Each blade of a folding drone propeller swings on a hardened steel sleeve. This part is the bearing in the blade's root, with the nylon moulded round it.

- Sleeve: 6.96 mm across, fixed, upright.
- The root is a nylon disc 26 mm across and 8 mm thick, between two plastic washers with a 7.3 mm bore, with 0.4 mm of play up and down.
- In flight the blade pulls outward with 2.7 kN, and lift bends the root with up to 24 N m. Neither may work the part loose in the nylon.
- It turns only when the blade is folded by hand or swings out at start-up.
- No grease; spray, dust and washing.
- 6,000 a year.

Slow, rare turning under high load without grease suits bronze on hardened steel, and copper-nickel-tin bronze C72900 was chosen. The bore is 7 mm, 0.04 mm over the sleeve, and the length is the root's full 8 mm. Less the chamfers, the pull presses with 2,700 / (7 × 7.4) = 52 MPa while the blade isn't swinging. When lift tilts the root, the bore meets the sleeve before the washers' play is used up, so the bore takes that moment too. It adds 6 × 24,000 / (7 × 7.4²) = 376 MPa at the bore's edges, 428 MPa in all. Phosphor bronze is cheaper, but its bar yields at 300 to 400 MPa and would give way there. The C72900 is bought as bar already aged to a yield strength of at least 700 MPa, 1.6 times that pressure. The pressure at the edges still has to be tested.

A plain tube would rock in the nylon when lift bends the root. So a flange 22 mm across and 2 mm thick stands out at mid-height, and spreads that moment over a wide ring of nylon. Six 4 mm holes let the melt run through it, so the bush can't turn in the blade or part from it. Above and below the flange the boss is only 10 mm across, which leaves room for nylon. Both bosses and the bore are turned from bar in one chucking, and the holes are drilled in a jig.

The model, in build123d:

```python
"""Root bush, of bronze C72900 aged to a yield strength of at least 700 MPa."""

import math
from collections import namedtuple
from functools import cache
from build123d import *

EDGE = 0.3
ROOT_T = 8
SLEEVE_D = 7
BUSH_D, BUSH_FLANGE_D, BUSH_FLANGE_T, BUSH_KEYS, BUSH_KEY_D, BUSH_KEY_R = 10, 22, 2, 6, 4, 7.8
Drilled = namedtuple("Drilled", "at along d depth tap tap_depth", defaults=(0, 0))


def polar(r, degrees):
    return r * math.cos(math.radians(degrees)), r * math.sin(math.radians(degrees))


BUSH_HOLES = [Drilled((*polar(BUSH_KEY_R, k * 360 / BUSH_KEYS), BUSH_FLANGE_T / 2), (0, 0, -1), BUSH_KEY_D, BUSH_FLANGE_T + 0.5) for k in range(BUSH_KEYS)]


def outline(points, plane=Plane.XY, radius=0, corners=None):
    """A closed polygon as a sketch; all its corners, or those numbered, are rounded on request."""
    with BuildSketch(plane) as sketch:
        with BuildLine():
            Polyline(*points, close=True)
        make_face()
        if radius:
            fillet([sketch.vertices().sort_by_distance(points[k])[0] for k in corners] if corners else sketch.vertices(), radius)
    return sketch.sketch


def drill(holes):
    """Cuts holes with their drill points; a thread is plain at its major diameter."""
    for h in holes:
        r, point = h.d / 2, h.d / 2 / math.tan(math.radians(59))
        thread = [(h.tap / 2, -0.3), (h.tap / 2, h.tap_depth), (r, h.tap_depth)] if h.tap else [(r, -0.3)]
        way = Plane(h.at, z_dir=h.along)
        section = Plane(h.at, x_dir=way.x_dir, z_dir=-way.y_dir)
        revolve(outline([(0, -0.3), *thread, (r, h.depth), (0, h.depth + point)], section), Axis(h.at, h.along), mode=Mode.SUBTRACT)


def turned(profile, radius=0, corners=None):
    """A solid of revolution about z from (radius, z) corners."""
    with BuildPart() as part:
        revolve(outline(profile, Plane.XZ, radius, corners), Axis.Z)
    return part.part


def root_bush_profile():
    """From the bore's lower edge round the outside."""
    bore, r, flange, end, web = SLEEVE_D / 2, BUSH_D / 2, BUSH_FLANGE_D / 2, ROOT_T / 2, BUSH_FLANGE_T / 2
    half = [(bore, end - EDGE), (bore + EDGE, end), (r, end), (r, web), (flange, web)]
    return [*[(x, -z) for x, z in half], *reversed(half)]


@cache
def make_root_bush():
    """The blade's nylon is moulded round it and through its flange. It runs on the sleeve, and passes on both the blade's pull and its flap moment."""
    with BuildPart() as part:
        add(turned(root_bush_profile()))
        drill(BUSH_HOLES)
    return part.part


result = make_root_bush()
```
